This plate is one wall of a walking toy's tower; the same piece serves left and right, 40,000 a year.

Datum: the drive shaft's axis, heights along the tower. The gear motor lies against the plate:
- turning shaft, 5.4 mm
- 4 mm stud, 11.25 mm below
- two 3 mm bolts, 20.5 mm below, 8.75 mm fore and aft
- a hook 4.5 mm wide, 0.9 mm proud, 29.5 to 32.5 mm below.

Three 2 mm sheets meet its edges, each bringing 2 mm screws that reach 5 mm past the sheet (the floor's 5.1 mm):
- roof: 18.5 mm up, screw on the axis
- back: 12.8 mm behind, screw 10.8 mm below, lower end 42 mm below
- floor: 58 mm from the shaft, square to the floor; the tower leans 8° forward of that. Screws 12 mm ahead and 38 mm behind; a 3.2 x 2.2 mm slot 4.5 mm behind each.

A 51 g battery pack rests 39.6 mm below, from 14.8 mm rearward. Expect 23 N on a back screw.

Every neighbour except the gear motor meets this plate at its edge, and a laser can't drill there. So I cut 2 mm plywood by laser with four slits in the outline, 0.8 mm wide and 5.5 mm deep. The screws wedge into them, and their points stop 0.4 to 0.5 mm short of the end.

Screws in slits resist sliding poorly. Each foot therefore has a tenon, 3 mm long and 1.8 mm deep, for the floor's slots.

The shaft hole is 6.5 mm, so the turning shaft never rubs. The stud gets 4.4 mm and the bolts 3.2 mm. An 8 mm wide notch clears the hook and splits the lower part into two splayed legs; 5 mm radii ease the inner corners where they spread.

Behind, a ledge reaches 24 mm from the axis to carry the battery pack. A 2.2 mm wide notch in it holds the back sheet's lower end. Both stud and shaft holes go right through, so one outline fits either side.

The model, in CadQuery:

```python
"""Side plate."""

from math import cos, radians, sin
import cadquery as cq

BOLT_CLEAR = 3.2
LEAD_IN = 0.3
MOUNT_Y, MOUNT_Z = 8.75, -20.5
PIN_Z = -11.25
MOUNTS = [(side * MOUNT_Y, MOUNT_Z) for side in (1, -1)]
PLY = 2
LEAN = 8                                            # the tower leans forward
RISE = 58                                           # from the base's top to the shaft
TOWER_HALF, TOWER_TOP = 12.8, 18.5
HIP_Z, SHIN_Y, ANKLE_Z, KNEE_Z = -27, -24, -48, -46.5
NOTCH_HALF, NOTCH_TOP, CROTCH_Z = 4, -26.3, -44.5   # the notch clears the gear motor's hook
LEDGE_Y, LEDGE_Z = 24, -39.6                        # the step that the holder stands on
SPLAY, HEEL_SPLAY = 45, 40                          # of the legs' edges, from the tower's axis
TOE_R, KNEE_R, CORNER_R = 2.5, 5, 1
SHAFT_CLEAR, STUD_CLEAR = 6.5, 4.4
SLIT_W, SLIT_DEPTH = 0.8, 5.5                       # narrower than a screw's core, which wedges into it
FOOT_SLITS = (-12, 38)                              # along the base, from under the shaft
JOINT_PLAY = 0.2                                    # of the tenons in their mortises, and of the tongue in its notches
TENON_Y, TENON_L, TENON_H = 4.5, 3, 1.8             # under each foot, so far behind its slit
BACK_Z = -10.8
TONGUE_END = -42
HOLDER_Y = TOWER_HALF + PLY


def corners(plate, *points):
    """The plate's upright edges that stand at these points."""
    return plate.newObject([
        plate.edges(cq.selectors.NearestToPointSelector((*point, PLY / 2))).val() for point in points
    ])


def lean(body):
    """Turns a body from the base's frame into the tower's."""
    return body.rotate((0, 0, 0), (0, 0, 1), -LEAN)


def down_to_base(start, splay):
    """Where a leg's edge meets the base: it leaves start at splay to the tower's axis, positive to the rear."""
    height = RISE + start[0] * sin(radians(LEAN)) + start[1] * cos(radians(LEAN))
    length = height / cos(radians(splay + LEAN))
    return start[0] + length * sin(radians(splay)), start[1] - length * cos(radians(splay))


hip, shin, ankle = (-TOWER_HALF, HIP_Z), (SHIN_Y, HIP_Z), (SHIN_Y, ANKLE_Z)
knee, crotch, hock = (-NOTCH_HALF, KNEE_Z), (NOTCH_HALF, CROTCH_Z), (LEDGE_Y, CROTCH_Z)
front_toe, front_heel = down_to_base(ankle, -SPLAY), down_to_base(knee, -HEEL_SPLAY)
rear_heel, rear_toe = down_to_base(crotch, SPLAY), down_to_base(hock, SPLAY)
ledge, shoulder = (LEDGE_Y, LEDGE_Z), (TOWER_HALF, TOWER_TOP)
lip, notch_floor = (HOLDER_Y + JOINT_PLAY, LEDGE_Z), TONGUE_END - JOINT_PLAY

plate = (
    cq.Workplane("XY")
    .polyline([
        (-TOWER_HALF, TOWER_TOP), hip, shin, ankle, front_toe, front_heel, knee, (-NOTCH_HALF, NOTCH_TOP),
        (NOTCH_HALF, NOTCH_TOP), crotch, rear_heel, rear_toe, hock, ledge,
        lip, (lip[0], notch_floor), (TOWER_HALF, notch_floor), shoulder,
    ])
    .close()
    .extrude(PLY)
)
plate = corners(plate, front_toe, rear_toe).fillet(TOE_R)
plate = corners(plate, knee, crotch).fillet(KNEE_R)
plate = corners(plate, hip, shin, ankle, front_heel, hock, ledge, shoulder).fillet(CORNER_R)
plate = corners(plate, lip).chamfer(LEAD_IN)

# a tenon under each foot; its upper half lies inside the foot
tenon = (
    cq.Workplane("XY")
    .box(TENON_L, 2 * TENON_H, PLY, centered=(True, True, False))
    .edges("|Z and <Y")
    .chamfer(LEAD_IN)
)
for y in FOOT_SLITS:
    plate = plate.union(lean(tenon.translate((y + TENON_Y, -RISE, 0))))

# slits, into which the screws of top, back and base cut their threads
top_slit = cq.Workplane("XY").center(0, TOWER_TOP).rect(SLIT_W, 2 * SLIT_DEPTH).extrude(PLY)
back_slit = cq.Workplane("XY").center(TOWER_HALF, BACK_Z).rect(2 * SLIT_DEPTH, SLIT_W).extrude(PLY)
plate = plate.cut(top_slit).cut(back_slit)
for y in FOOT_SLITS:
    foot_slit = cq.Workplane("XY").center(y, -RISE).rect(SLIT_W, 2 * SLIT_DEPTH).extrude(PLY)
    plate = plate.cut(lean(foot_slit))

# the TT gear motor's shaft, locating stud and mounting holes
result = (
    plate.faces(">Z").workplane(origin=(0, 0, 0))
    .pushPoints([(0, 0)]).hole(SHAFT_CLEAR)
    .pushPoints([(0, PIN_Z)]).hole(STUD_CLEAR)
    .pushPoints(MOUNTS).hole(BOLT_CLEAR)
)
```
